Toothed pulley that drives the belt of a linear axis. 200 a year, and the shop can't cut gear or pulley teeth.

Belt: AT5, polyurethane with steel cords, 16 wide. One turn must move it 125 mm. The belt's teeth are 1.2 high and 2.5 across the tip, and its cords run 0.61 outside the pulley's tips.

The pulley is pressed on a ground shaft seat of 22.03, 18 long, with a 6 x 6 x 14 round-ended key that stands 2.5 out of the seat. Separate flanges close on both faces. Torque is up to 12 N m in both directions, at 500 rpm, with quick reversals. The chamber around it is 48 across. Dry indoor air.

125 mm a turn at 5 pitch is 25 teeth. The shop can't cut them, so the pulley is sawn from ready-toothed 6061 bar, then faced to 18, bored, broached, tumbled and anodised.

The diameter over the tips decides whether belt and pulley agree. The cords must run on 125 / π = 39.79, and they lie 0.61 outside the tips: 39.79 - 1.22 = 38.57. The bar may be up to 0.05 under and never over; this is checked when it arrives. Grooves are 1.1 deep for a 1.2 tooth, so the belt bears on their floors. The floors are 2.6 wide, which leaves 0.05 each side of a tooth and keeps play small on reversal.

A 22 bore on the 22.03 seat is a press fit, and the key backs it up. At 12 N m the key's side carries 1,090 N over 8 x 2.5 mm, or 55 MPa. Between keyway and groove floors 4 mm of metal remains.

The part in FreeCAD (millimetres):

```python
"""Drive pulley."""

import math
import FreeCAD as App
import Part
from FreeCAD import Vector

LEAD = 0.5  # lead-in at each end of the bore
BELT_PITCH = 5
TOOTH_ANGLE = 25
TEETH, PULLEY_W, PULLEY_BORE = 25, 18, 22
GROOVE_DEPTH, GROOVE_FLOOR, GROOVE_ROOT_R, GROOVE_TIP_R = 1.1, 2.6, 0.3, 0.6  # AT5 groove of reduced play, on whose floor the belt's teeth bear
FEED = TEETH * BELT_PITCH  # travel for one turn
PITCH_LINE = 0.61
PULLEY_D = round(FEED / math.pi - 2 * PITCH_LINE, 2)
PULLEY_KEY = 6
PULLEY_KEYWAY = 2.8


def block(x, y, z):
    """A box between two values on each axis."""
    return Part.makeBox(abs(x[1] - x[0]), abs(y[1] - y[0]), abs(z[1] - z[0]), Vector(min(x), min(y), min(z)))


def span(size):
    return -size / 2, size / 2


def turned(point, angle):
    return App.Rotation(Vector(0, 0, 1), angle).multVec(point)


def groove_side():
    """Points down one side of a groove on +x, from the rim to the floor."""
    radius = PULLEY_D / 2
    angle = math.radians(TOOTH_ANGLE)
    corner = Vector(radius - GROOVE_DEPTH, GROOVE_FLOOR / 2, 0)
    along = Vector(math.cos(angle), math.sin(angle), 0)  # up the flank
    inward = Vector(-math.sin(angle), math.cos(angle), 0)  # into the tooth

    # tip round, tangent to the flank and the rim
    start = corner + inward * GROOVE_TIP_R
    reach = start.dot(along)
    rise = -reach + math.sqrt(reach ** 2 - start.dot(start) + (radius - GROOVE_TIP_R) ** 2)
    center = start + along * rise
    outward = center * (1 / center.Length)
    rim = outward * radius
    tip_middle = center + (outward - inward).normalize() * GROOVE_TIP_R
    flank_top = corner + along * rise

    # root round, tangent to the flank and the floor
    setback = GROOVE_ROOT_R * (1 - math.sin(angle)) / math.cos(angle)
    flank_foot = corner + along * setback
    center = flank_foot - inward * GROOVE_ROOT_R
    root_middle = center + (inward + Vector(-1, 0, 0)).normalize() * GROOVE_ROOT_R
    floor_end = corner - Vector(0, setback, 0)
    return [rim, tip_middle, flank_top, flank_foot, root_middle, floor_end]


def pulley_section():
    """The section of AT5 pulley bar."""
    pitch = 360 / TEETH
    upper = groove_side()
    lower = [Vector(p.x, -p.y, 0) for p in upper]
    edges = []
    for i in range(TEETH):
        angle = 90 + i * pitch
        a = [turned(p, angle) for p in lower]
        b = [turned(p, angle) for p in upper]
        land_middle = turned(Vector(PULLEY_D / 2, 0, 0), angle + pitch / 2)
        land_end = turned(lower[0], angle + pitch)
        edges += [
            Part.Arc(a[0], a[1], a[2]).toShape(),
            Part.LineSegment(a[2], a[3]).toShape(),
            Part.Arc(a[3], a[4], a[5]).toShape(),
            Part.LineSegment(a[5], b[5]).toShape(),
            Part.Arc(b[5], b[4], b[3]).toShape(),
            Part.LineSegment(b[3], b[2]).toShape(),
            Part.Arc(b[2], b[1], b[0]).toShape(),
            Part.Arc(b[0], land_middle, land_end).toShape(),
        ]
    return Part.Face(Part.Wire(edges))


pulley = pulley_section().extrude(Vector(0, 0, PULLEY_W))
bore_r = PULLEY_BORE / 2
pulley = pulley.cut(Part.makeCylinder(bore_r, PULLEY_W))
pulley = pulley.cut(Part.makeCone(bore_r + LEAD, bore_r, LEAD))
pulley = pulley.cut(Part.makeCone(bore_r, bore_r + LEAD, LEAD, Vector(0, 0, PULLEY_W - LEAD)))
pulley = pulley.cut(block((0, PULLEY_BORE / 2 + PULLEY_KEYWAY), span(PULLEY_KEY), (0, PULLEY_W)))

result = pulley.removeSplitter()
Part.show(result)
```
